Each track lever is a hollow arm with a steel slider moving in and out of its open end. I need something to close that end round the slider and keep mud from being drawn in.

Use the centre of the channel as datum. The arm's end face runs 47 mm each way across, and from 12.5 below to 13 above. The channel in it is 74 × 20. The slider's neck is 50 × 18, zinc-plated, and can float 0.1 mm in any direction; under track tension it also tilts slightly. Its wider 72 mm part comes within 5.5 mm of the end face from inside. Two M4 threads are ready in the end face, 42 mm each side of centre. The part sees no load but scraping. It lives outdoors in water and grit, and forty a year are needed.

The cap has to run close to a moving plated neck without scoring it, so it is acetal, which slides dry and doesn't swell much in water. It is cut by laser from 3 mm sheet, as a flat plate needs nothing more.

Outside it matches the arm's end face, 94 × 25.5 mm, with 1 mm corners. The opening is 50.3 × 18.3 mm, 0.15 mm clear of the neck on every side. That is just more than the 0.1 mm float, so the edge scrapes off mud without gripping. When tension tilts the slider, the neck can touch the edge, and then the plastic wears before the zinc.

Two 4.5 mm holes take the M4 screws. They let the cap shift 0.25 mm any way, which is more than the gap round the neck, so it has to be centred on the channel, and not on the neck, which may lie 0.1 mm off. With the slider drawn well out, the neck is pushed each way in turn, and the cap is set so that a feeler finds the same gap on whichever side the neck is pushed to, about 0.15 - 0.1 = 0.05 mm. Then the screws are tightened. The cap lies wholly outside the end face, so the slider's wide part keeps its 5.5 mm.

The model, in FreeCAD:

```python
"""Crank cap."""

import FreeCAD as App
import Part
from FreeCAD import Vector

CRANK_W = 94
CRANK_FLOOR = 2.5
CHANNEL = (74, 20)
CRANK_COVER_T = 3
CRANK_CAP_T = 3
CRANK_WALL_Y = (CRANK_W + CHANNEL[0]) / 4
CRANK_CAP_SCREWS = [(s * CRANK_WALL_Y, 0) for s in (-1, 1)]
SLIDER = (72, 18)
SLIDER_NECK = (305.5, 50)
CLEAR = {3: 3.4, 4: 4.5, 5: 5.5, 6: 6.6, 8: 9, 10: 11}


def block(x0, x1, y0, y1, z0, z1, r=0):
    box = Part.makeBox(x1 - x0, y1 - y0, z1 - z0, Vector(x0, y0, z0))
    if r:
        upright = [e for e in box.Edges
                   if abs(e.Vertexes[0].Z - e.Vertexes[-1].Z) > 1e-6]
        box = box.makeFillet(r, upright)
    return box


def make_crank_cap():
    """Closes the crank's mouth, and scrapes the slider."""
    y, z = CRANK_W / 2, CHANNEL[1] / 2
    part = block(-y, y, -z - CRANK_FLOOR, z + CRANK_COVER_T, 0, CRANK_CAP_T, 1)
    y, z = SLIDER_NECK[1] / 2 + 0.15, SLIDER[1] / 2 + 0.15
    part = part.cut(block(-y, y, -z, z, 0, CRANK_CAP_T))
    for x, y in CRANK_CAP_SCREWS:
        part = part.cut(Part.makeCylinder(CLEAR[4] / 2, CRANK_CAP_T, Vector(x, y, 0)))
    return part


result = make_crank_cap()
Part.show(result)
```
